We need the back and top of a saw-blade guard in one piece; it joins the guard to the machine's column.

Datum: the column's front face, the guard's top face, and the blade's middle plane. The column has M8 threads on the blade plane, 55 and 300 mm down. The blade, 350 mm across, has its centre 187 mm forward and 186 mm down; it may overrun 7 mm upward. A side wall is welded on 25 mm to the right. A door closes 52 mm to the left, but there a post of the column stands from 30 mm outward and reaches 23 mm forward. The front panel is 378 mm forward, and the guard ends 355 mm down. The side wall rises 40 mm above the guard's top. A stay, bent from 3 mm sheet, is welded along the top 22 mm to the left, closes over to the side wall and is screwed to the column's cap.

On top go a coolant nozzle with a 13.2 mm thread, 132 forward on the blade plane; a door switch, M4, at 232 and 252 forward, 32 left; and a cable clip, M4, 112 forward, 42 left. Expect 100 N sideways at the guard's lower front. 150 a year.

The blade's overrun leaves 186 − 175 − 7 = 4 mm for the top plate. I use 3 mm DC01, which keeps 1 mm clear in the worst case. The same 3 mm gives the M4 screws four turns of thread, so switch and clip need no nuts.

The piece is an angle, cut by laser and bent once: 355 mm down the column and 378 mm forward. The bend saves a weld at the corner, where the guard's overhang pulls. Behind the blade 9 mm remain.

It is 77 mm wide, from the side wall to the door. Near the column it narrows to 28 mm left of the blade plane, over the last 24 mm, so that it passes the post with 1 to 2 mm to spare.

Two 9 mm holes take the column screws, and a 13.5 mm hole the nozzle. Side loads twist so thin an angle easily: 100 N, 355 mm down, makes 36 N m. The flat side wall alone would leave the section open and hardly help. So the piece relies on the stay, which closes top plate and side wall into a box beam and ties it to the column's cap; the guard must not be used without it.

CAD program (build123d, mm):

```python
"""Guard rim.

The column's front face lies at x = 102, the guard's top face at z = 1600 and the blade's middle plane at y = 0; forward is -x and left is +y."""

from build123d import *

PLATE, SHEET = 3, 2  # the two sheet thicknesses
THROAT_X = 102
THROAT_Y = (-36, 30)
GUARD_X, GUARD_HALF, GUARD_Z = -278, 52, (1245, 1600)
GUARD_WALL_Y, CHEEK_X = -27, 76
GUARD_SCREWS = (1300, 1545)
NOZZLE_X = -30  # behind the crest of the raised blade
CLIP_REACH = 12
SENSOR_X = -140
SENSOR_SCREWS = (-10, 10)
SENSOR_CLIP = (-10, 30)
UP, DOWN = [(Align.CENTER, Align.CENTER, end) for end in (Align.MIN, Align.MAX)]
CUT = Mode.SUBTRACT
PX = (1, 0, 0)
PY = (0, 1, 0)
PZ = (0, 0, 1)
NX = (-1, 0, 0)
NZ = (0, 0, -1)
AXES = {"x": (Plane.YZ, PX), "y": (Plane.XZ, PY), "z": (Plane.XY, PZ)}


def aim(at, way):
    """A place whose z points along way."""
    return Location(Plane(origin=at, x_dir=PY if abs(way[0]) > 0.9 else PX, z_dir=way))


def block(x, y, z, mode=Mode.ADD):
    """A box between pairs of coordinates."""
    with Locations((sum(x) / 2, sum(y) / 2, sum(z) / 2)):
        Box(abs(x[1] - x[0]), abs(y[1] - y[0]), abs(z[1] - z[0]), mode=mode)


def boss(points, way, d, length, mode=Mode.ADD):
    with Locations(*[aim(p, way) for p in points]):
        Cylinder(d / 2, length, align=UP, mode=mode)


def drill(points, way, d, depth):
    boss(points, way, d, depth, CUT)


def outline(points):
    """A sketch through (u, v) or (u, v, corner radius)."""
    if isinstance(points, Sketch):
        return points
    with BuildSketch(mode=Mode.PRIVATE) as sketch:
        Polygon(*[p[:2] for p in points], align=None)
        for p in points:
            if len(p) > 2 and p[2]:
                fillet(sketch.vertices().sort_by_distance((*p[:2], 0))[0], p[2])
    return sketch.sketch


def prism(axis, points, span, mode=Mode.ADD):
    """An outline in (y, z), (x, z) or (x, y), extruded over a span of the axis."""
    plane, way = AXES[axis]
    extrude(Pos(Vector(way) * min(span)) * (plane * outline(points)), abs(span[1] - span[0]), dir=way, mode=mode)


def inset(points, t):
    """The line that runs t to the left of an open one."""
    ways = [(Vector(*b) - Vector(*a)).normalized() for a, b in zip(points, points[1:])]
    lefts = [Vector(-w.Y, w.X) for w in ways]
    shifts = [(a + b) * (t / (1 + a.dot(b))) for a, b in zip(lefts[:1] + lefts, lefts + lefts[-1:])]
    return [(p[0] + s.X, p[1] + s.Y) for p, s in zip(points, shifts)]


def folded(points, t, r=None):
    """The section of a bent sheet: one face runs through the points, the metal lies to its left, and r is the inside radius."""
    r = r or t
    left = [(b[0] - a[0]) * (c[1] - b[1]) > (b[1] - a[1]) * (c[0] - b[0]) for a, b, c in zip(points, points[1:], points[2:])]
    near = [0, *[r + t if k else r for k in left], 0]
    far = [0, *[r if k else r + t for k in left], 0]
    return [(*p, k) for p, k in zip(points, near)] + [(*p, k) for p, k in zip(inset(points, t), far)][::-1]


GUARD_IN = GUARD_WALL_Y + SHEET
CHEEK_Y = THROAT_Y[1] - 4
RIM_SCREWS = [(x, y, GUARD_Z[1]) for x, y in [*[(SENSOR_X + x, GUARD_HALF - 20) for x in SENSOR_SCREWS], (SENSOR_CLIP[0], SENSOR_CLIP[1] + CLIP_REACH)]]

z0, z1 = GUARD_Z
with BuildPart() as rim:
    prism("y", folded([(THROAT_X, z0), (THROAT_X, z1), (GUARD_X + SHEET, z1)], PLATE), (GUARD_IN, GUARD_HALF))
    block((CHEEK_X + SHEET, THROAT_X), (CHEEK_Y + SHEET, GUARD_HALF), GUARD_Z, CUT)
    drill([(THROAT_X, 0, z) for z in GUARD_SCREWS], NX, 9, PLATE)
    drill([(NOZZLE_X, 0, z1)], NZ, 13.5, PLATE)
    drill(RIM_SCREWS, NZ, 4, PLATE)  # M4

result = rim.part
```
